On top of a valve's gearbox, a pointer must show from a few steps away how far the valve is open. It is fixed to a 42 mm hub by two M4 screws on a 30 mm circle and turns with it through 90°, 1 mm above a 50 mm collar on the lid; the scale's marks start at a radius of 30 mm, and the first screw heads beyond them stand higher than the pointer. It carries no load, stands in the rain, and 3,000 are needed a year.

With no load to carry, a flat piece of sheet does the job. It is 1.5 mm mild steel, cut by laser, since 3,000 a year don't pay for a stamping die, then tumbled to take off the burrs and zinc plated against rain.

A 47 mm disc covers the whole hub, so water and dirt are kept off its top. One point grows out of its edge, about 7 mm wide at the root. With its tip rounded to R1 it reaches about 28 mm, which brings it close to the marks without hiding them. It stands only 4.6 mm out of the disc, so how well it reads from a few steps away is to be tested.

The two holes are 4.5 mm for M4 screws. They lie on the pointer's own axis, one towards the point and one opposite.

CAD program (CadQuery, mm):

```python
"""Indicator."""

import cadquery as cq

DIAL_D, DIAL_T, POINTER_R, POINTER_W = 47, 1.5, 29, 36
DIAL_PITCH = 30
DIAL_HOLE = 4.5

pointer = (
    cq.Workplane("XY")
    .polyline([(0, -POINTER_W / 2), (POINTER_R, 0), (0, POINTER_W / 2)])
    .close()
    .extrude(DIAL_T)
)

dial = (
    cq.Workplane("XY")
    .circle(DIAL_D / 2)
    .extrude(DIAL_T)
    .union(pointer)
    .edges("|Z")
    .fillet(1)
    .faces(">Z")
    .workplane(origin=(0, 0, 0))
    .polarArray(DIAL_PITCH / 2, 0, 360, 2)
    .hole(DIAL_HOLE)
)

result = dial
```
